- Joins a robot's upper arm to its forearm and holds two drives; 600 a year.
- Datum: elbow axis x = z = 0; x along the forearm, y left; mm.
- Elbow reducer: face y −88, to the right; pilot 160, twelve M8 on 175 from 15°; flange 190 × 24.
- Elbow motor: face y −10, shaft right; pilot 95, four M8 on 130, turned 62°.
- Forearm reducer: face x 212, axis z 100; pilot 110, twelve M5 on 132 from 15°.
- Its motor: face x 150, z 166, shaft forward; pilot 70, four M6 on 90.
- Seal 32×42×7 on the forearm axis, x 163: greased gears in front, wires behind.
- Cable plate: (42, −103, 152), facing right; pilot 60, four M4 on 76.
- Covers close left and rear.
- Zero: an 8 mm pin through the arm enters the right end at x 110, z 0; a 5 mm key lies in a slot with its floor at (204, 78, 100), facing left, and in a like slot in the forearm's ring.
- User's mounts: four M6 on top, at (65, ±48, 255) and (140, ±29, 236); cast pads for an air fitting and a socket.
- The arm's stop block, 124 below the axis, is met 2.5° past −110° and +75°, with 31 kN.
- Peak torque 1,030 N m. The shoulder, 730 away, has 35 N m to spare.

Each kilogram here costs 0.73 × 9.81 = 7 N m at the shoulder, so 5 kg too many would use up its reserve. That rules out iron. I cast the housing in A356, in sand with cores, with general walls of 8 mm, have it heat-treated to T6, and mill the seats.

A barrel 215 mm across lies on the elbow axis. The reducer's flange sinks into its right end and the motor bears on a wall inside, so the two share one line. The head above it narrows toward the forearm and holds the second motor over the forearm's axis, which leaves the axis itself free for wires.

A bulkhead, 11 mm thick at the seal, keeps grease away from the wires. The left and rear openings are large enough to take the motors out, and the rear face is tilted 34°.

Two ears on the barrel's right end strike the arm's stop, the front one 24 mm thick and the rear one 13 mm. The rear one is about 43 mm wide at its root, and the blow lands 124 − 107 = 17 mm outside it. Held by the barrel alone, the root would bear 31,000 × 17 × 6 / (13 × 43²) = 132 MPa in bending and 31,000 / (13 × 43) = 55 MPa in shear, together √(132² + 3 × 55²) = 163 MPa. A356 yields at about 85 MPa as cast and 165 in T6, so the heat treatment can't be left out. Even then the only reserve is the ear's hold on the side of the head behind it, which this sum leaves out.

The part in CadQuery (millimetres):

```python
"""Elbow housing."""

import math
import cadquery as cq

ARM_L = 730
ELBOW_RISE = 100
FRONT, LEFT, UP = cq.Vector(1, 0, 0), cq.Vector(0, 1, 0), cq.Vector(0, 0, 1)
BACK = -FRONT
RIGHT = -LEFT
ORIGIN = cq.Vector(0, 0, 0)
STOCK = 3  # machining allowance on castings
LEAD_IN = 0.5  # chamfer on pilots and seats
DRILL_POINT = math.tan(math.radians(20))  # of a 140 degree drill, over its radius
RING_CORD, RING_DEPTH = 3, 2.3  # O-rings in faces are squeezed 23%; those round a small motor's pilot are half this size
PITCH = {3: 0.5, 4: 0.7, 5: 0.8, 6: 1, 8: 1.25, 10: 1.5, 12: 1.75, 14: 2, 16: 2}


def plane(at, out):
    """The plane through a point whose normal points out of the metal."""
    return cq.Plane(cq.Vector(at), LEFT if abs(out.x) > 0.1 else FRONT, out)


def place(at, out=UP):
    return cq.Location(plane(at, out))


def polar(r, angle):
    return r * math.cos(math.radians(angle)), r * math.sin(math.radians(angle))


def spread(count, start=0):
    return [start + 360 * k / count for k in range(count)]


def bolt_circle(at, out, d, angles):
    """Points on a circle; an angle means the same place from either side of a joint."""
    u, v = (LEFT, UP) if out.x else (FRONT, UP) if out.y else (FRONT, LEFT)
    return [at + u * a + v * b for a, b in (polar(d / 2, angle) for angle in angles)]


def plan(x, y, z):
    return cq.Vector(x, y, z)


def side(x, z, y):
    return cq.Vector(x, y, z)


def end(y, z, x):
    return cq.Vector(x, y, z)


def corners(u0, u1, v0, v1, r):
    """The four circles of a rounded rectangle."""
    return [(u1 - r, v0 + r, r), (u1 - r, v1 - r, r), (u0 + r, v1 - r, r), (u0 + r, v0 + r, r)]


def outline(circles, view=plan, height=0, inset=0):
    """The face inside a taut line round circles (u, v, r), anticlockwise; a negative r is a hollow."""
    rounds = [(u, v, r - inset) for u, v, r in circles]
    pairs = list(zip(rounds, rounds[1:] + rounds[:1]))
    normals = [math.atan2(b[1] - a[1], b[0] - a[0]) - math.acos((a[2] - b[2]) / math.dist(a[:2], b[:2])) for a, b in pairs]

    def on(c, angle):
        return view(c[0] + c[2] * math.cos(angle), c[1] + c[2] * math.sin(angle), height)

    edges = []
    for (a, b), before, after in zip(pairs, normals[-1:] + normals, normals):
        turn = (after - before) % math.tau - (math.tau if a[2] < 0 else 0)
        edges.append(cq.Edge.makeThreePointArc(on(a, before), on(a, before + turn / 2), on(a, after)))
        edges.append(cq.Edge.makeLine(on(a, after), on(b, after)))
    return cq.Face.makeFromWires(cq.Wire.assembleEdges(edges))


def slab(circles, view, *levels):
    """An outline lofted through levels (height, inset); the insets give the draft."""
    return cq.Solid.makeLoft([outline(circles, view, *level).outerWire() for level in levels], True)


def half_section(profile):
    """The face of points (r, z); a third number rounds that corner."""
    face = cq.Face.makeFromWires(cq.Wire.makePolygon([cq.Vector(p[0], 0, p[1]) for p in profile], close=True))
    for r, z, radius in (p for p in profile if len(p) == 3):
        corner = cq.Vector(r, 0, z)
        face = face.fillet2D(radius, [min(face.Vertices(), key=lambda v: (v.Center() - corner).Length)])
    return face


def turned(profile, at=ORIGIN, out=UP):
    return cq.Solid.revolve(half_section(profile), 360, ORIGIN, UP).moved(place(at, out))


def tube(d, bore, z0, z1, at=ORIGIN, out=UP):
    return turned([(bore / 2, z0), (d / 2, z0), (d / 2, z1), (bore / 2, z1)], at, out)


def boss(at, out, d, length, draft=1.5):
    """A cast boss whose top, d across, lies at the point."""
    foot = d / 2 + length * math.tan(math.radians(draft))
    return turned([(0, -length), (foot, -length), (d / 2, 0), (0, 0)], at, out)


def block(x0, x1, y0, y1, z0, z1):
    return cq.Solid.makeBox(x1 - x0, y1 - y0, z1 - z0, cq.Vector(x0, y0, z0))


def beyond(base, offset):
    """A block that takes away all that lies past a plane."""
    return cq.Workplane(base).workplane(offset=offset).rect(1000, 1000).extrude(500)


def blend(part, feature, radius):
    """Adds a feature and rounds the edges where it meets the part."""
    joined = part.union(feature)
    seam = cq.Compound.makeCompound(joined.val().Edges()).cut(*part.val().Edges(), *feature.Edges())
    return joined.newObject(seam.Edges()).fillet(radius)


def flat(at, out, width, length, stock=STOCK):
    return "face", [cq.Workplane(plane(at, out)).rect(width, length).extrude(stock + 1).val()]


def pocket(at, out, width, length, r, stock=STOCK):
    floor = outline(corners(-width / 2, width / 2, -length / 2, length / 2, r))
    return "face", [cq.Solid.extrudeLinear(floor, UP * (stock + 1)).moved(place(at, out))]


def bore(at, out, d, depth, lead_in=False):
    r = d / 2
    mouth = [(r, -LEAD_IN), (r + LEAD_IN, 0)] if lead_in else [(r, 0)]
    return "bore", [turned([(0, 0), (0, -depth), (r, -depth), *mouth], at, out)]


def groove(at, out, d, width, depth):
    return "bore", [tube(d + width, d - width, -depth, 0, at, out)]


def reamed(points, out, d, depth):
    r = d / 2
    return "hole", [turned([(0, 0), (r, 0), (r, -depth), (0, -depth - r * DRILL_POINT)], p, out) for p in points]


def tapped(points, out, d, depth, pitch=None, drilled=None):
    pitch = pitch or PITCH[d]
    drilled = drilled or depth + 3 * pitch
    r = round(d - pitch + 0.01, 1) / 2
    profile = [(0, 0), (d / 2, 0), (d / 2, -depth), (r, -depth), (r, -drilled), (0, -drilled - r * DRILL_POINT)]
    return "hole", [turned(profile, p, out) for p in points]


def seats(points, out, d, stock):
    return "hole", [tube(d, 0, 0, stock, p, out) for p in points]


def faced(at, out, d, stock=STOCK):
    """A round face, cleaned of its stock."""
    return bore(cq.Vector(at) + out * stock, out, d, stock)


def machine(part, cuts):
    """Takes the machined features off the part: faces first, then bores, then holes."""
    for stage in ("face", "bore", "hole"):
        batch = [tool for kind, tools in cuts if kind == stage for tool in tools]
        part = part.newObject([part.val().cut(*batch)])
    return part


class M110:
    pilot, pilot_l, pcd, screw = 95, 5, 130, 8


class M80:
    size, pilot, pcd, screw = 80, 70, 90, 6


class RV3:
    d, flange, pilot, pilot_l = 190, 24, 160, 26
    pcd, screw, angles = 175, 8, spread(12, 15)


class SW32:
    pilot, pcd, angles = 110, 132, spread(12, 15)


class GEARS_4:
    module, wheel, pinion = 1.5, 50, 38


SEAL_4 = (32, 42, 7)
ZERO_PIN, ZERO_KEY = 8, 5  # the pin that finds the elbow's zero, and the key that finds the forearm's
BRACKET_HOLES = (24, 35)


def motor_points(m, at, out, turn=0):
    return bolt_circle(at, out, m.pcd, spread(4, 45 + turn))


def ring_groove(at, out, inner):
    return groove(at, out, inner + RING_CORD, 4, RING_DEPTH)


def ring_recess(m, at, out):
    """Room for an O-ring round the pilot of a small motor."""
    return bore(at, out, m.pilot + 4, RING_DEPTH / 2)


def motor_seat(m, at, out, thread, turn=0):
    """Pilot, O-ring groove and four threads for a servo motor's flange."""
    return [bore(at, out, m.pilot, m.pilot_l + 1, True),
            ring_groove(at, out, m.pilot + 6),
            tapped(motor_points(m, at, out, turn), out, m.screw, thread, None, thread + 2.5)]


def grease_port(at, out, length, stock):
    """Seat and M10 x 1 thread for a DIN 908 plug on its DIN 7603 ring."""
    return [seats([at], out, 18, stock), tapped([at], out, 10, 12, 1, length)]


RV3_AT = cq.Vector(0, -88, 0)
ZERO_3 = cq.Vector(110, -127, ARM_L)
BARREL_R, BARREL_Y, ELBOW_WALL = 107.5, (-112, 128), 8
TEARDROP = [(0, 0, BARREL_R), (62, 116, 45.5)]
HEAD_ROWS = [(203, 76, 4, 20, 101, -76), (180, 81, 14, 34, 114, -89), (150, 86, 26, 46, 125, -108), (108, 91, 38, 49, 137, -134),
             (60, 93, 48, 50, 146, -146), (10, 93, 54, 52, 151, -146), (-45, 93, 56, 52, 152, -136), (-98, 93, 56, 52, 152, -120)]
CHEEK = [(50, [(126, 118, 59), (-110, 139, 67)]), (88, [(116, 118, 56), (-110, 139, 64)]), (102, [(78, 122, 45), (-110, 137, 52)])]
REAR_TILT = 34
REAR_OUT = side(*polar(1, 180 - REAR_TILT), 0)
REAR = cq.Plane(REAR_OUT * 112, RIGHT, REAR_OUT)
REAR_RIM = [(72, 48, 24), (70, 132, 27), (29, 194, 20), (-29, 194, 20), (-70, 132, 27), (-72, 48, 24)]
REAR_SCREWS = [(s * u, v) for s in (1, -1) for u, v in ((50, 30.5), (90, 110), (24, 207.5))]
SIDE_SCREWS = [(101, 62), polar(101, -26), polar(101, -90), polar(101, 185), (-28, 97)]
MOTOR_3, MOTOR_3_TURN = cq.Vector(0, -10, 0), 62  # its sockets point into the cover's lobe
MOTOR_4 = cq.Vector(150, 0, ELBOW_RISE + GEARS_4.module * (GEARS_4.wheel + GEARS_4.pinion) / 2)
SW32_AT, COLLAR_R = cq.Vector(212, 0, ELBOW_RISE), 79
BULKHEAD, GEAR_4_X = (152, 163), (168, 185)
GLAND_AT, GLAND_PLATE_D, GLAND_PCD, GLAND_PILOT = cq.Vector(42, -103, 152), 88, 76, 60
BRACKET_4 = cq.Vector(BULKHEAD[0], 9, ELBOW_RISE)
TOP_BARS, TOP_BAR_R = [(65, 48, 255), (140, 29, 236)], 10  # mounts for a user's valves: x, half span, top
AIR_PAD = cq.Vector(20, 107, 171)  # on the face of the pad for a user's air fitting
SOCKET_PAD, SOCKET_PAD_X = [(118, 124, 4), (88, 124, 4), (88, 94, 4), (118, 66, 4)], (100, 121)  # pad for a user's socket
ELBOW_PORTS = [(cq.Vector(203, 0, 192), FRONT, 18, 3), (cq.Vector(174, -88, ELBOW_RISE), RIGHT, 22, 4)]
OUTLET_3 = MOTOR_3 + side(*polar(68, MOTOR_3_TURN + 90), 0)  # lets the old grease of axis 3 out
ZERO_4, ZERO_4_TOP = cq.Vector(204, 78, ELBOW_RISE), 84  # floor of the slot for the zero key, level with the slot in the forearm's ring, and top of its pad
STOP_EARS = [([(115, 10, 20), (80, 9, 24)], 24), ([(*polar(124, 130), 14), (*polar(92, 126), 24)], 13)]
ELBOW_CUTS = [
    flat((0, BARREL_Y[1], 27), LEFT, 224, 280),  # side cover face
    tapped([side(u, v, BARREL_Y[1]) for u, v in SIDE_SCREWS], LEFT, 4, 11),  # side cover screws
    faced(MOTOR_3, LEFT, 160),  # motor 3 face
    *motor_seat(M110, MOTOR_3, LEFT, 16, MOTOR_3_TURN),
    tapped([OUTLET_3], LEFT, 10, 12, 1, 23),  # grease outlet
    pocket(ZERO_4, LEFT, 24, ZERO_KEY, 2.2, ZERO_4_TOP - ZERO_4.y),  # zero slot
    faced((0, BARREL_Y[0], 0), RIGHT, 2 * BARREL_R + 3),  # barrel end
    bore((0, BARREL_Y[0], 0), RIGHT, RV3.d + 1, RV3.flange),  # reducer 3 recess
    bore(RV3_AT, RIGHT, RV3.pilot, RV3.pilot_l + 2, True),  # reducer 3 pilot
    tapped(bolt_circle(RV3_AT, RIGHT, RV3.pcd, RV3.angles), RIGHT, RV3.screw, 20),  # reducer 3 screws
    reamed([(ZERO_3.x, BARREL_Y[0], 0)], RIGHT, ZERO_PIN, 14),  # zero pin
    faced(GLAND_AT, RIGHT, GLAND_PLATE_D + 6),  # gland face
    bore(GLAND_AT, RIGHT, GLAND_PILOT, 5, True),  # gland pilot
    tapped(bolt_circle(GLAND_AT, RIGHT, GLAND_PCD, spread(4)), RIGHT, 4, 10),  # gland plate screws
    faced(SW32_AT, FRONT, 2 * COLLAR_R + 4),  # reducer 4 face
    bore(SW32_AT, FRONT, SW32.pilot, 18, True),  # reducer 4 pilot
    faced((BULKHEAD[1], 0, ELBOW_RISE), FRONT, 54, 2),  # seal boss
    bore((BULKHEAD[1], 0, ELBOW_RISE), FRONT, SEAL_4[1], SEAL_4[2], True),  # seal seat
    bore((BULKHEAD[1] - SEAL_4[2], 0, ELBOW_RISE), FRONT, SEAL_4[0] + 2, 5),  # tube hole
    tapped(bolt_circle(SW32_AT, FRONT, SW32.pcd, SW32.angles), FRONT, 5, 12),  # reducer 4 screws
    tapped([BRACKET_4 + LEFT * d for d in BRACKET_HOLES], BACK, 5, 8.2, None, 9.5),  # bracket screws
    *[cut for port in ELBOW_PORTS for cut in grease_port(*port)],
    pocket(MOTOR_4, BACK, M80.size + 13, M80.size + 13, 25),  # motor 4 face
    bore(MOTOR_4, BACK, M80.pilot, 14),  # motor 4 pilot
    ring_recess(M80, MOTOR_4, BACK),
    *[seats([MOTOR_4 + FRONT * depth], BACK, d, 4) for d, depth in ((26, 41.5), (14, 45))],  # room for the pinion's cap
    tapped(motor_points(M80, MOTOR_4, BACK), BACK, M80.screw, 9.5, None, 11.2),  # motor 4 screws
    tapped([(x, s * y, top) for x, y, top in TOP_BARS for s in (1, -1)], UP, 6, 9),  # user threads
]
ELBOW_REAR_CUTS = [
    flat(REAR.toWorldCoords((-6, 110)), REAR_OUT, 209, 260),  # rear cover face
    tapped([REAR.toWorldCoords(p) for p in REAR_SCREWS], REAR_OUT, 4, 12),  # rear cover screws
]


def head_section(x, half, shoulder, crown, top, bottom, wall):
    left = [(4, bottom + half - 4, half - 4), (half - 66, shoulder, 66), (crown - 14, top - 14, 14)]
    return outline([(y, z + ELBOW_RISE, r) for y, z, r in left + [(-y, z, r) for y, z, r in left[::-1]]], end, x, wall)


def head(wall=0):
    """The head with its cheeks, or with a wall the room inside it."""
    cheek = [outline(circles, side, y - wall * k / 2, wall).outerWire() for k, (y, circles) in enumerate(CHEEK)]
    cheeks = cq.Workplane(obj=cq.Solid.makeLoft(cheek, True)).clean()
    if not wall:
        cheeks = cheeks.edges().filter(lambda e: e.BoundingBox().ylen < 0.01 and e.Center().y > CHEEK[0][0] + 1).fillet(14)
    cheeks = cheeks.mirror("XZ", union=True)
    body = cq.Solid.makeLoft([head_section(*row, wall).outerWire() for row in HEAD_ROWS])
    return cq.Workplane(obj=body).clean().union(cheeks)


def elbow_core():
    half = M80.size / 2
    core = (
        head(ELBOW_WALL)
        .cut(beyond(REAR, -10))
        .cut(block(GEAR_4_X[1] + 2, 220, -110, 110, -60, 260))
        .cut(block(BULKHEAD[0], BULKHEAD[1] + 2, -110, 110, -60, 260))  # keeps the grease of axis 4 from the wires
        .union(cq.Solid.extrudeLinear(outline(REAR_RIM, plan, -20, 13), UP * 30).moved(cq.Location(REAR)))
        .cut(slab(corners(-half, half, MOTOR_4.z - half, MOTOR_4.z + half, 7), end, (MOTOR_4.x - STOCK, 0), (BULKHEAD[1], 0)))
        .cut(tube(GLAND_PLATE_D + 2, 0, -16, 10, GLAND_AT, RIGHT))
        .cut(tube(2 * BARREL_R - 3, 0, 2, 130, MOTOR_3, RIGHT))
        .union(slab(TEARDROP, side, (MOTOR_3.y - 2, ELBOW_WALL), (BARREL_Y[1] + 10, ELBOW_WALL)))
        .cut(tube(156, 0, -5, STOCK, MOTOR_3, LEFT))
    )
    for u, v in SIDE_SCREWS:
        core = core.cut(tube(14, 0, -22, 12, side(u, v, BARREL_Y[1]), LEFT))
    recess, pilot = RV3.d / 2 - STOCK, RV3.pilot / 2 - STOCK
    floor = BULKHEAD[1] - SW32_AT.x
    return (
        core
        .union(tube(GLAND_PILOT - 6, 0, -25, 10, GLAND_AT, RIGHT))
        .union(turned([(0, 35), (recess, 35), (recess, STOCK), (pilot, STOCK), (pilot, -30), (95, -38, 5), (95, -56, 5), (50, -56), (50, -62),
                       (30, -62), (30, -90), (0, -90)], RV3_AT, RIGHT))
        .union(turned([(0, 10), (51, 10), (51, floor + 4), (14, floor + 4), (14, floor - 20), (0, floor - 20)], SW32_AT, FRONT))
        .union(turned([(0, -10), (32, -10), (32, 11), (34, 13), (34, 39, 3), (0, 39)], MOTOR_4, FRONT))
    )


def elbow_skin():
    right, left = BARREL_Y[0] - STOCK, BARREL_Y[1] + STOCK
    skin = head().cut(beyond(REAR, STOCK)).union(slab(TEARDROP, side, (0, -2), (left, 0)))
    skin = blend(skin, turned([(0, 0), (BARREL_R + 2, 0), (BARREL_R, -right), (0, -right)], ORIGIN, RIGHT), 4)
    skin = blend(skin, tube(2 * COLLAR_R, 0, -25, STOCK, SW32_AT, FRONT), 4)
    skin = skin.union(boss(GLAND_AT + RIGHT * STOCK, RIGHT, GLAND_PLATE_D + 3, 40, 6))
    for at, out, _, _ in ELBOW_PORTS:
        r = 21 if out.x else 12
        skin = skin.union(turned([(0, -30), (r + 1, -30), (r, 2, 2), (0, 2)], at, out))
    web = slab([(-12, 126, 11), (-34, 94, 6), (14, 97, 6)], side, (BARREL_Y[0], 0.5), (BARREL_Y[0] + 18, 0))  # web between barrel and cheek
    skin = blend(skin, web, 3)
    for ear, thick in STOP_EARS:
        skin = skin.union(slab(ear, side, (BARREL_Y[0], 0.5), (BARREL_Y[0] + thick, 0)))
    skin = skin.union(slab([(AIR_PAD.x, AIR_PAD.z, 27), (2, 96, 27), (58, 128, 30)], side, (42, -1.5), (AIR_PAD.y - 2, 0), (AIR_PAD.y, 2)))
    skin = blend(skin, slab(SOCKET_PAD, end, (SOCKET_PAD_X[0], -2), (SOCKET_PAD_X[1], 0)), 3)
    skin = skin.union(slab(corners(ZERO_4.x - 7, ZERO_4.x + 7, ZERO_4.z - 12, ZERO_4.z + 12, 2), side, (70, -1), (ZERO_4_TOP, 0)))
    for x, y, top in TOP_BARS:
        skin = skin.union(slab([(x, y, TOP_BAR_R), (x, -y, TOP_BAR_R)], plan, (top - 34, -2), (top - 1.5, 0), (top, 1.5)))
    return skin


skin = elbow_skin()
core = elbow_core()
cuts = ELBOW_CUTS + ELBOW_REAR_CUTS

result = machine(skin.cut(core), cuts)
```
